On each side of a tracked mower this part holds the outer bearing of a sprocket's shaft, to keep most of the track's pull off the reducer that drives it; 600 are needed a year. From the reducer's face, the reducer has an 80 mm spigot 2.8 mm high and four M8 threads, 15 mm deep, on a 95 mm circle; a 5 mm frame plate begins at 12 mm, with matching screw holes and a 64.5 mm bore; the sprocket's hub bears on the inner ring of a 6205 bearing (25 × 52 × 15 mm) at 79 mm, and the sprocket's middle lies at 130 mm. The track pulls there with up to 2.2 kN, the reducer, whose middle lies 53 mm behind its face, carries the shaft's other end and already locates it endwise, and a 31 mm collar turns inside the part.

The bearing belongs as near the sprocket as its hub allows, so the housing is a flanged tube 79 mm long with the bearing flush in its end. The overhang is then 58.5 mm.

A 12 mm flange, 115 mm across, fills the space between reducer and frame plate. Four 9 mm holes let the same screws clamp all three. An 80.05 mm recess, 4 mm deep, centres it on the spigot.

The 64 mm barrel passes through the plate and leaves 6 mm of wall round the bearing. The bearing takes about 3.2 kN and bends the barrel's root by 191 N m: 10 MPa on a 64 / 44 mm tube. So aluminium 6061-T6 is enough, and it turns fast from bar.

The seat is 0.02 mm tight and 16 mm deep. The bearing stops 1 mm short of the shoulder, so that it cannot fight the reducer over the shaft's position.

The model, in FreeCAD:

```python
"""Axle housing."""

import math
import FreeCAD as App
import Part
from FreeCAD import Vector

REDUCER_SPIGOT = 80
REDUCER_PCD = 95
HOUSING_D = 64
HOUSING_L = 79
HOUSING_FLANGE = (115, 12)
BEARINGS = {"6002": (15, 32, 9, 20.4), "6003": (17, 35, 10, 22.8), "6205": (25, 52, 15, 33.6)}  # bore, outside, width, inner ring
SEAT_FIT = 0.02  # N7: how much smaller the seat is than the bearing's outer ring
CLEAR = {3: 3.4, 4: 4.5, 5: 5.5, 6: 6.6, 8: 9, 10: 11, 12: 13.5, 16: 17.5}


def grid(dx, dy):
    """The corners of a hole pattern."""
    return [(i * dx / 2, j * dy / 2) for i in (-1, 1) for j in (-1, 1)]


def square(pcd):
    """Four holes on a circle, at 45 degrees."""
    return grid(pcd / math.sqrt(2), pcd / math.sqrt(2))


def lathe(*outline):
    """The half section (r, z) of a round piece."""
    points = [Vector(r, 0, z) for r, z in outline]
    return Part.Face(Part.makePolygon(points + points[:1]))


def drill(shape, d, spots, depth=20):
    """Holes at spots on the XY plane, reaching depth to both sides of it."""
    return shape.cut([Part.makeCylinder(d / 2, 2 * depth, Vector(x, y, -depth)) for x, y in spots])


def make_axle_housing():
    """Centred on the reducer's spigot, it stands out through the frame plate. Its 6205 is pressed in flush, 1 short of the shoulder, since the reducer locates the shaft."""
    _, outside, width, _ = BEARINGS["6205"]
    seat, pilot, r, (flange_d, flange_t), end = (outside - SEAT_FIT) / 2, REDUCER_SPIGOT / 2 + 0.025, HOUSING_D / 2, HOUSING_FLANGE, HOUSING_L
    section = lathe((22, 4), (pilot, 4), (pilot, 0.5), (pilot + 0.5, 0), (flange_d / 2, 0), (flange_d / 2, flange_t - 1), (flange_d / 2 - 1, flange_t), (r, flange_t),
                    (r, end - 1), (r - 1, end), (seat + 0.5, end), (seat, end - 0.5), (seat, end - width - 1), (22, end - width - 1))
    housing = section.revolve(Vector(0, 0, 0), Vector(0, 0, 1), 360)
    return drill(housing, CLEAR[8], square(REDUCER_PCD))


result = make_axle_housing()
Part.show(result)
```
